- One of two fingers of a small air gripper on a robot. They hold flat parts, and round bars of 12 to 16 mm that lie along the finger.
- Datum: the middle of the jaw's end face, 16 mm wide and 22 mm along the stroke.
- Two M3 threads, 9 mm deep, lie 4.5 mm to either side and 3 mm outward from the datum. The screws must be driven from the fingertip.
- Closed, the datum is 12.1 mm from the gripper's centre line; open, 19 mm. When closed, the fingers should almost meet.
- A 2 mm rubber pad is glued to the gripping face, cut to its outline.
- Grip: 360 N, acting 26 mm beyond the jaw.
- Pad pressure below 0.6 MPa.
- Workshop dust; 800 a year.

The pad decides the size. A face of 52 x 34 mm, less the pad's notch of 14 x 19 mm, leaves 1502 mm², so 360 N presses with 0.24 MPa where a flat part covers all of it. A part held only by the last 16 mm, centred 26 mm beyond the jaw, has less: on a finger 26 mm wide it would bear on 12 x 16 = 192 mm² with 1.9 MPa and miss the limit. Less air would give up the 360 N, so finger and pad are 52 mm wide: the last 16 mm then offer 38 x 16 = 608 mm², and a part that covers them all is pressed with 0.59 MPa. A flat part that covers less than 600 mm² cannot take 360 N within the limit on any finger. Bending is slight: 360 N × 26 mm on the 16 x 21 mm that stand on the jaw gives about 8.0 MPa before the screw holes are taken off. Light 6061-T6 bar is enough, sawn to length and milled.

The notch runs in from the tip, 3 mm deep, and the pad adds 2 mm. A 12 mm bar sinks in by 2.7 mm and a 16 mm bar by 1.8 mm. Both rest on the notch's two edges and centre themselves. Those edges must be the aluminium's: on a pad with the same 10 mm notch even a 16 mm bar would cover only 3 x 19 mm on each side, 114 mm² in all, and press with about 3.2 MPa. The pad's designer is therefore asked for a notch 14 mm wide and 19 mm long in a pad of 52 x 34 mm. A 16 mm bar is 13.6 mm wide where it passes the pad's face, which leaves 0.2 mm on each side, so a stepped strip laid in both notches centres the pad while it is glued.

The holes are offset so that the pad's face stands 12 mm from the jaw's middle, which leaves 0.2 mm between closed pads.

The screw heads lie 20 mm down in 6 mm counterbores. M3 x 20 screws then clamp 14 mm of finger and engage the jaw for 6 mm.

CAD program (build123d, mm):

```python
"""Finger: z runs from the jaw's end face to the tip, y outward; the origin lies 1 mm outward from the datum."""

import math
from functools import cache
from typing import NamedTuple
from build123d import *

PITCH = {3: 0.5, 4: 0.7, 5: 0.8, 6: 1.0, 8: 1.25, 10: 1.5, 12: 1.5, 16: 2.0, 20: 2.5}  # M12 is a fine thread
CLEARANCE = {3: 3.4, 4: 4.5, 5: 5.5, 6: 6.6, 8: 9, 10: 11, 16: 18, 20: 22}
TAP_DRILL = {3: 2.5, 4: 3.3, 5: 4.2, 6: 5, 8: 6.8, 10: 8.5, 12: 10.5, 16: 14}
DRILL_POINT = 140
WAY = {"+X": (1, 0, 0), "-X": (-1, 0, 0), "+Y": (0, 1, 0), "-Y": (0, -1, 0), "+Z": (0, 0, 1), "-Z": (0, 0, -1)}


def plane(side, at=(0, 0, 0)):
    """The plane through a point that looks toward that side."""
    return Plane(origin=at, x_dir={"+X": (0, 1, 0), "-X": (0, -1, 0)}.get(side, (1, 0, 0)), z_dir=WAY[side])


def facing(side, at=(0, 0, 0), turn=0):
    return Location(plane(side, at)) * Rot(0, 0, turn)


def polar(r, angle, centre=(0, 0)):
    return centre[0] + r * math.cos(math.radians(angle)), centre[1] + r * math.sin(math.radians(angle))


def corners(u, v):
    return [(u, v), (-u, v), (-u, -v), (u, -v)]


def tangents(circles):
    """The straights of an outline that runs anticlockwise round circles (u, v, r); a negative r is a hollow."""
    runs = []
    for (u0, v0, r0), (u1, v1, r1) in zip(circles, circles[1:] + circles[:1]):
        out = math.degrees(math.atan2(v1 - v0, u1 - u0) - math.acos((r0 - r1) / math.hypot(u1 - u0, v1 - v0)))
        runs.append((polar(r0, out, (u0, v0)), polar(r1, out, (u1, v1)), out))
    return runs


def outline(circles):
    runs, edges = tangents(circles), []
    for (u, v, r), (_, arrive, first), (leave, end, last) in zip(circles, runs[-1:] + runs[:-1], runs):
        sweep = (last - first) % 360 if r > 0 else -((first - last) % 360)
        edges += [Edge.make_three_point_arc(arrive, polar(r, first + sweep / 2, (u, v)), leave), Edge.make_line(leave, end)]
    return Wire(edges)


def oblong(width, height, r, centre=(0, 0)):
    return [(centre[0] + u, centre[1] + v, r) for u, v in corners(width / 2 - r, height / 2 - r)]


def slab(on, circles, height, draft=0, edge=0):
    """An outline raised from a plane, with draft and a rounded top edge."""
    face = Face(outline(circles))
    solid = Solid.extrude_taper(face, (0, 0, height), draft) if draft else Solid.extrude(face, (0, 0, height))
    if edge:
        solid = solid.fillet(edge, solid.faces().sort_by(Axis.Z)[-1].edges())
    return Location(on) * solid


def spun(profile, place=Location()):
    """A revolve of corners (r, z) or (r, z, fillet) about z."""
    face = Face(Wire.make_polygon([(p[0], 0, p[1]) for p in profile]))
    for r, z, radius in (p for p in profile if len(p) > 2):
        face = face.fillet_2d(radius, [min(face.vertices(), key=lambda v: math.hypot(v.X - r, v.Z - z))])
    return place * Solid.revolve(face, 360, Axis.Z)


class Flat(NamedTuple):
    """A milled face or window: its middle and size, the metal over it, and its corner radius."""
    name: str
    side: str
    at: tuple
    size: tuple
    over: float
    corner: float = 10
    turn: float = 0

    def solids(self):
        return [slab(facing(self.side, self.at, self.turn), oblong(*self.size, self.corner), self.over)]


class Holes(NamedTuple):
    """Drilled, reamed or tapped holes; depth is that of the full diameter or thread."""
    name: str
    side: str
    at: list
    d: float
    depth: float
    kind: str = "drill"
    over: float = 0.2
    countersink: float = 0  # across its mouth; 90 degrees

    @property
    def drill(self):
        return TAP_DRILL[self.d] if self.kind == "tap" else self.d - 0.2 if self.kind == "ream" else self.d

    @property
    def drilled(self):
        return self.depth + (3 * PITCH[self.d] if self.kind == "tap" else 1 if self.kind == "ream" else 0)

    @property
    def point(self):
        return 0 if self.kind == "flat" else self.drill / 2 / math.tan(math.radians(DRILL_POINT / 2))

    def solids(self):
        below = [(self.drill / 2, -self.drilled), (self.drill / 2, -self.depth)] if self.drill < self.d else []
        mouth = [(self.d / 2, (self.d - self.countersink) / 2), (self.countersink / 2 + self.over, self.over)] if self.countersink else [(self.d / 2, self.over)]
        profile = [(0, -self.drilled - self.point), *below, (self.d / 2, -self.depth), *mouth, (0, self.over)]
        return [spun(profile, facing(self.side, at)) for at in self.at]


def machined(cuts, more=()):
    """Takes the features out of the piece that is being built: faces and seats first, then holes."""
    for drilled in (False, True):
        if solids := [solid for cut in cuts if isinstance(cut, Holes) == drilled for solid in cut.solids()] + (list(more) if drilled else []):
            add(solids, mode=Mode.SUBTRACT, clean=drilled)


FINGER, FINGER_NOTCH, FINGER_SCREWS, FINGER_PAD = (52, 22, 34), (10, 3, 19), ((-4.5, 3), (4.5, 3)), 2
FINGER_HOLES = [(u, v - FINGER_PAD / 2) for u, v in FINGER_SCREWS]
FINGER_CUTS = [Flat("notch for the work", "-Y", (0, FINGER_NOTCH[1] - FINGER[1] / 2, FINGER[2] - FINGER_NOTCH[2] + 15), (FINGER_NOTCH[0], 30), FINGER_NOTCH[1] + 0.2, 4),
               Holes("screw heads", "+Z", [(u, v, FINGER[2]) for u, v in FINGER_HOLES], 6, 20, "flat"),
               Holes("screws", "+Z", [(u, v, FINGER[2] - 20) for u, v in FINGER_HOLES], CLEARANCE[3], FINGER[2] - 19)]


@cache
def make_finger():
    with BuildPart() as p:
        Box(*FINGER, align=(Align.CENTER, Align.CENTER, Align.MIN))
        machined(FINGER_CUTS)
    return p.part


result = make_finger()
```
